- Job: the plate by which a robot's quick changer picks up a take-out tool. The tool and its load weigh about 3.4 kg.
- Datum: the plate's centre, on the face that rests on the tool's frame.
- Changer: takes a plate 160 mm square and 10 mm thick. Its claws hook on bevels along all four sides, at 45 degrees and 9 mm deep, which face the frame. Nothing may stand proud of the outer face.
- Frame: two parallel slotted rails, 25 mm wide and 218 mm long, with slot centres 60 mm above and below the datum. M5 slot nuts can sit anywhere along them.
- Load: about 100 N when the robot accelerates, acting up to 100 mm in front of the plate.
- Every gram counts against the robot's payload.
- 400 a year.

The changer settles the outline, so what is left is weight and screws. Aluminium 6061-T6 gives 0.40 kg; the same plate in steel would weigh 1.2 kg.

A solid plate would weigh 0.62 kg, and its middle would carry nothing. A window through the centre, 90 mm square with 10 mm corner radii, takes 0.22 kg off. The window ends 2.5 mm short of the rails. The two strips that then join the rails are at least 26 mm wide, and the load's 10 N m bends them with 10 000 / (2 × 26 × 10² / 6) = 12 N/mm², against a yield of about 275.

Four M5 screws sit on a 120 mm square, over the rails' slots. The load's couple, 100 N × 100 mm over 120 mm, is 83 N shared by two screws, which is little for M5. Their heads are countersunk, 11.2 mm across at the outer face, so nothing touches the changer. About 7 mm of plate stays under each sink.

The bevels leave a 1 mm land at the rim and a 142 mm square resting face. Each screw hole keeps 8 mm of metal to the bevel.

The plate is milled. The holes and the window come first, from the wide face; it is then screwed down through the holes, so that all four edges and bevels are cut in one clamping. Anodising follows.

The model, in FreeCAD:

```python
"""Dovetail plate. The narrow face, z = 0, lies on the rails; the changer's claws take the bevels."""

import FreeCAD as App
import Part
from FreeCAD import Vector

M5_CLEAR, M5_SINK = 5.5, 11.2  # the countersink takes an ISO 10642 head
PLATE = 160
PLATE_T = 10
PLATE_BEVEL = 9
PLATE_SCREWS = 120
PLATE_WINDOW, PLATE_WINDOW_R = 90, 10  # saves weight, and ends 2.5 short of the rails
Z = Vector(0, 0, 1)


def footed(size, height):
    """A square block, centred on the Z axis and standing on z = 0."""
    return Part.makeBox(size, size, height, Vector(-size / 2, -size / 2, 0))


def countersunk(at, along, depth):
    sink = (M5_SINK - M5_CLEAR) / 2
    head = Part.makeCone(M5_SINK / 2, M5_CLEAR / 2, sink, at, along)
    shank = Part.makeCylinder(M5_CLEAR / 2, depth - sink, at + along * sink, along)
    return head.fuse(shank)


def both(size):
    return -size / 2, size / 2


PLATE_HOLES = [(x, y) for x in both(PLATE_SCREWS) for y in both(PLATE_SCREWS)]

part = footed(PLATE, PLATE_T)
part = part.makeChamfer(PLATE_BEVEL, [e for e in part.Edges if e.BoundBox.ZMax < PLATE_T / 2])

window = footed(PLATE_WINDOW, PLATE_T)
window = window.makeFillet(PLATE_WINDOW_R, [e for e in window.Edges if e.BoundBox.ZLength > PLATE_T / 2])
part = part.cut(window)

for x, y in PLATE_HOLES:
    part = part.cut(countersunk(Vector(x, y, PLATE_T), -Z, PLATE_T))

result = part.removeSplitter()
Part.show(result)
```
